The left end of a tool magazine's hood needs a panel, 300 a year, through which a carriage passes on its 200 mm stroke, amid chips and coolant. In millimetres rearward of the carriage's centre line and above the hood's lower edge, the carriage is 120 wide up to 23 and 107 wide up to 270, and continues below the edge; two rubber flaps close the way, each on four M4 screws at ±75, heights 35, 110, 185 and 260. The folded hood is 1.5 thick, 324 deep about that line and 282 high, its front sloping back 56 over the top 112 and ending in a lip folded 40 rearward along the lower edge; a lintel 208 long and 3 thick joins the panel inside at height 273, the frame has M5 threads at 148, heights 49, 189 and 271.5, and two grease nipples must be reached at 94, heights 49 and 189.

This panel is mostly the frame of a window. The carriage continues below the hood, so the window is open at the bottom. At 132 x 273 mm it leaves 6 mm on each side of the widest part and 3 mm above the highest.

That leaves a strip only 7.5 mm high under the roof. Alone it would bend easily, so the panel relies on the lintel welded along it.

I cut it flat from 1.5 mm 304 sheet, which needs no paint in coolant. Its outline fits inside the folded hood, where the two edges form a corner for a TIG seam.

The sheet is too thin for M4 threads: 1.5 mm holds two turns. Eight 5.4 mm holes take clinch nuts for the flaps instead. The holes for the frame's M5 screws are 6.5 mm, which gives the welded hood 0.75 mm of play all round. Two 20 mm ports stand in line with the nipples, so the hood can stay on for greasing.

The model, in FreeCAD:

```python
"""Left panel."""

import FreeCAD as App
import Part
from FreeCAD import Vector

SHEET = 1.5
BEND_R = 2  # inside every fold
HOOD_D = 324
HOOD_H = 282
HOOD_LOW = 173
HOOD_TOP = HOOD_LOW + HOOD_H
BACK = HOOD_D / 2
FACET_D, FACET_H = 56, 112
HOOD_HOLE_D = 6.5
WINDOW_W, WINDOW_H, WINDOW_R = 132, 273, 6  # the carriage's nose leaves the left panel here
GREASE_PORT_D = 20
FLAP_BAR_W, FLAP_BAR_BACK = 12, 3  # clamp bars, set back from the window's edges
FLAP_SCREWS, FLAP_SCREW_UP, FLAP_SCREW_PITCH = 4, 35, 75  # the lowest clears the carriage's deck
FRAME_TOP = HOOD_TOP - SHEET
FRAME_HEAD = 18
HOOD_SCREW_Y = 148
RAIL_Y = 118
RAIL_ZS = (222, 362)
BLOCK_H = 30
NIPPLE_UP = BLOCK_H - 6
CLINCH = {3: (4.2, 6.3, 1.5), 4: (5.4, 7.9, 2)}  # self-clinching nuts, hardened stainless for 304 sheet: hole, outside, height


def pair(span):
    return -span / 2, span / 2


GREASE_PORTS = [(RAIL_Y - NIPPLE_UP, z) for z in RAIL_ZS]
RIM_Z = FRAME_TOP - FRAME_HEAD / 2
LEFT_SCREW_ZS = (*RAIL_ZS, RIM_Z)
FLAP_HOLES = [(-FLAP_BAR_BACK - FLAP_BAR_W / 2, FLAP_SCREW_UP + k * FLAP_SCREW_PITCH) for k in range(FLAP_SCREWS)]  # from the foot of the window's front edge


def inner_outline(corners):
    """The corners of what fits inside a folded cover with these outer corners."""
    points = [Vector(0, y, z) for y, z in corners]
    inner = []
    for i, p in enumerate(points):
        u = (p - points[i - 1]).normalize()
        v = (points[(i + 1) % len(points)] - p).normalize()
        inner.append(p + (v - u) * (SHEET / u.cross(v).Length))
    return inner


def hole(d, y, z):
    return Part.makeCylinder(d / 2, SHEET, Vector(0, y, z), Vector(1, 0, 0))


outline = inner_outline([(FACET_D - BACK, HOOD_H), (-BACK, HOOD_H - FACET_H), (-BACK, 0), (BACK + SHEET, 0), (BACK + SHEET, HOOD_H)])
panel = Part.Face(Part.makePolygon(outline + outline[:1])).extrude(Vector(SHEET, 0, 0))

# the first three corners are folds
middles = [p + Vector(SHEET / 2, 0, 0) for p in outline[:3]]
folds = [e for e in panel.Edges if any((e.CenterOfMass - m).Length < 0.01 for m in middles)]
panel = panel.makeFillet(BEND_R, folds)

window = Part.makeBox(SHEET, WINDOW_W, 2 * WINDOW_H, Vector(0, -WINDOW_W / 2, -WINDOW_H))
window = window.makeFillet(WINDOW_R, [e for e in window.Edges if abs(e.Length - SHEET) < 0.01])

cuts = [window]
cuts += [hole(CLINCH[4][0], y, z) for back, z in FLAP_HOLES for y in pair(WINDOW_W - 2 * back)]
cuts += [hole(HOOD_HOLE_D, HOOD_SCREW_Y, z - HOOD_LOW) for z in LEFT_SCREW_ZS]
cuts += [hole(GREASE_PORT_D, y, z - HOOD_LOW) for y, z in GREASE_PORTS]
panel = panel.cut(cuts)

result = panel
Part.show(result)
```
